On a robot's elbow shaft, 89.98 mm in diameter, two tapered roller bearings of 90 by 125 by 23 mm stand with their inner rings 27 mm apart. One carries the arm and the other a lever, and both swing slowly about the shaft. This part keeps the inner rings at that distance and passes on the preload of the row, up to 10 kN. The two housings end 5 mm apart between the bearings. Each has a 125 mm bore with room for a lip seal 10 mm wide, which must run on this part and keep grease in and hall damp out. Yearly need: 400.

This is a plain ring, but it does two jobs: it is a distance piece and a seal track.

A seal of 100 by 125 by 10 mm fits the given bores, so the outside is 100 mm. The bore is 90.08 mm, which slides over the shaft with 0.1 mm of play. That leaves a wall of about 5 mm and a section of 1,480 mm². At 10 kN the stress is 7 MPa, so strength is no concern.

Length and surface matter more. The ring is 27 mm long with ground, parallel end faces, because a skew face would tilt the inner rings under preload. The outside is ground too, and runs straight through under both lips. I turn it from 42CrMo4 tube and harden it before grinding, since a soft track would soon be grooved by the lips and the grit they hold.

CAD program (build123d, mm):

```python
"""Elbow spacer."""

import math
from collections import namedtuple
from build123d import *

Eye = namedtuple("Eye", "u v r")  # a round end of an outline; its other nodes are corners (u, v, fillet)
Seat = namedtuple("Seat", "plane steps")  # coaxial milled steps (diameter, depth[, FIT]) under a plane
Window = namedtuple("Window", "plane w h r")  # a laser-cut opening
Pocket = namedtuple("Pocket", "plane w h depth")  # a milled recess; with no depth, a milled face
Groove = namedtuple("Groove", "plane d width")  # a ring groove in a bore, under a plane
Turned = namedtuple("Turned", "start outside inside mouth", defaults=((), None))  # steps (diameter, up to z) from z = start


def polar(radius, degrees):
    return radius * math.cos(math.radians(degrees)), radius * math.sin(math.radians(degrees))


OVER = 8  # a seat is cleared this far above its face
LEAD_IN = 0.8
POCKET_R = 12
DRILL_POINT = 118
SEALS = {"Rod seal": (38, 55, 7), "Link seal": (55, 75, 7), "Elbow seal": (90, 110, 8), "Lever seal": (100, 125, 10),
         "Wrist seal": (70, 95, 10), "Waist tube seal": (120, 150, 12), "Wrist tube seal": (55, 72, 7), "Balancer wiper": (40, 50, 7)}
LEVER_TRACK = SEALS["Lever seal"][0]
ELBOW_SPACER = Turned(0, [(LEVER_TRACK, 27)], [(90.08, 27)])


def outline(nodes, inset=0.0):
    """A face bounded by straights and tangent arcs, through filleted corners and round eyes."""
    if sum(a[0] * b[1] - b[0] * a[1] for a, b in zip(nodes, nodes[1:] + nodes[:1])) < 0:
        nodes = nodes[::-1]
    normals = []
    for a, b in zip(nodes, nodes[1:] + nodes[:1]):
        step = (a.r if isinstance(a, Eye) else 0) - (b.r if isinstance(b, Eye) else 0)
        normals.append(math.atan2(b[1] - a[1], b[0] - a[0]) - math.acos(step / math.dist(a[:2], b[:2])))
    arcs = []
    for k, node in enumerate(nodes):
        before, centre, radius = normals[k - 1], Vector(node[:2]), node[2]
        turn = (normals[k] - before) % math.tau
        if not isinstance(node, Eye):
            turn = math.remainder(turn, math.tau)
            radius = math.copysign(radius, turn)
            centre -= Vector(polar(radius / math.cos(turn / 2), math.degrees(before + turn / 2)))
        arcs.append([centre + Vector(polar(radius - inset, math.degrees(before + turn * share))) for share in (0, 0.5, 1)])
    edges = []
    for arc, following in zip(arcs, arcs[1:] + arcs[:1]):
        edges += [Edge.make_three_point_arc(*arc), Edge.make_line(arc[2], following[0])]
    return Face(Wire(edges))


def prism(nodes, plane, w0, w1, edge=0, inset=0.0):
    """An outline on a plane, extruded from w0 to w1 along its normal, its edges rounded."""
    with BuildPart() as part:
        extrude(plane.offset(w0) * outline(nodes, inset), w1 - w0, dir=plane.z_dir)
        if edge:
            fillet([e for face in part.faces().filter_by(Axis((0, 0, 0), plane.z_dir)) for e in face.edges()], edge)
    return part.part


def drum(plane, d, w0, w1):
    return Solid.make_cylinder(d / 2, w1 - w0, plane.offset(w0))


def box_nodes(u0, u1, v0, v1, r):
    return [(u0, v0, r), (u1, v0, r), (u1, v1, r), (u0, v1, r)]


def centred(w, h, r):
    return box_nodes(-w / 2, w / 2, -h / 2, h / 2, r)


def revolved(points, plane=Plane.XY):
    """The solid of a closed profile (radius, height) about a plane's normal."""
    points = [p for k, p in enumerate(points) if math.dist(p, points[k - 1]) > 1e-6]
    return Solid.revolve(Face(Wire.make_polygon([plane.from_local_coords((r, 0, z)) for r, z in points])), 360,
                         Axis(plane.origin, plane.z_dir))


def tap_drill(hole):
    return round(hole.d - hole.pitch + 0.01, 1)


def removed(cut):
    """The metal that a seat, groove, pocket, hole or window takes away."""
    if isinstance(cut, Groove):
        return drum(cut.plane, cut.d, -cut.width, 0)
    if isinstance(cut, Window):
        return prism(centred(cut.w, cut.h, cut.r), cut.plane, -5, 1)
    if isinstance(cut, Pocket):
        return prism(centred(cut.w, cut.h, POCKET_R), cut.plane, -cut.depth, OVER)
    if isinstance(cut, Seat):
        points, level = [(0, OVER)], OVER
        for d, depth, *fit in cut.steps:
            mouth = min(level, 0)
            points += [(d / 2 + LEAD_IN, level), (d / 2 + LEAD_IN, mouth), (d / 2, mouth - LEAD_IN)] if fit else [(d / 2, level)]
            points.append((d / 2, level := -depth))
        return revolved(points + [(0, level)], cut.plane)
    r = (tap_drill(cut) if cut.kind == "tap" else cut.d) / 2
    point = 0 if cut.kind == "flat" else r / math.tan(math.radians(DRILL_POINT / 2))
    thread = [(cut.d / 2, -cut.thread), (r, -cut.thread)] if cut.kind == "tap" else []
    return revolved([(0, 1), (cut.d / 2, 1), *thread, (r, -cut.depth), (0, -cut.depth - point)], Plane(cut.at, z_dir=cut.out))


def machine(cuts):
    """Takes the seats and holes out of the part that is being built."""
    if cuts:
        add([removed(cut) for cut in cuts], mode=Mode.SUBTRACT)


def contour(start, steps, side):
    """The (radius, z) corners of turned steps, outside (side 1) or inside (-1), with a lead-in at each proud edge."""
    points, z0 = [], start
    for k, (d, z1) in enumerate(steps):
        for z, way, beside in ((z0, 1, k - 1), (z1, -1, k + 1)):
            rise = side * (d - steps[beside][0]) / 2 if 0 <= beside < len(steps) else math.inf
            taper = 2 * LEAD_IN if 0 < rise < 0.2 else 0  # onto a press seat
            corner = [(d / 2 - side * LEAD_IN, z), (d / 2, z + way * LEAD_IN)] if d and rise > 2 * LEAD_IN else [(d / 2, z + way * taper)]
            points += corner[::way]
        z0 = z1
    return points


def bore_contour(shape):
    points = contour(shape.start, shape.inside or [(0, shape.outside[-1][1])], -1)
    if shape.mouth:
        r = shape.inside[0][0] / 2
        points[:2] = [(r + shape.mouth.wider, shape.start), (r, shape.start + shape.mouth.deep)]
    return points


shape = ELBOW_SPACER
cuts = ()

lip, *inside = bore_contour(shape)
with BuildPart() as part:
    with BuildSketch(Plane.XZ):
        with BuildLine():
            Polyline(lip, *contour(shape.start, shape.outside, 1), *inside[::-1])
            if shape.mouth and shape.mouth.rounded:
                TangentArc(inside[0], lip, tangent=(0, -1))
            else:
                Line(inside[0], lip)
        make_face()
    revolve(axis=Axis.Z)
    machine(cuts)

result = part.part
```
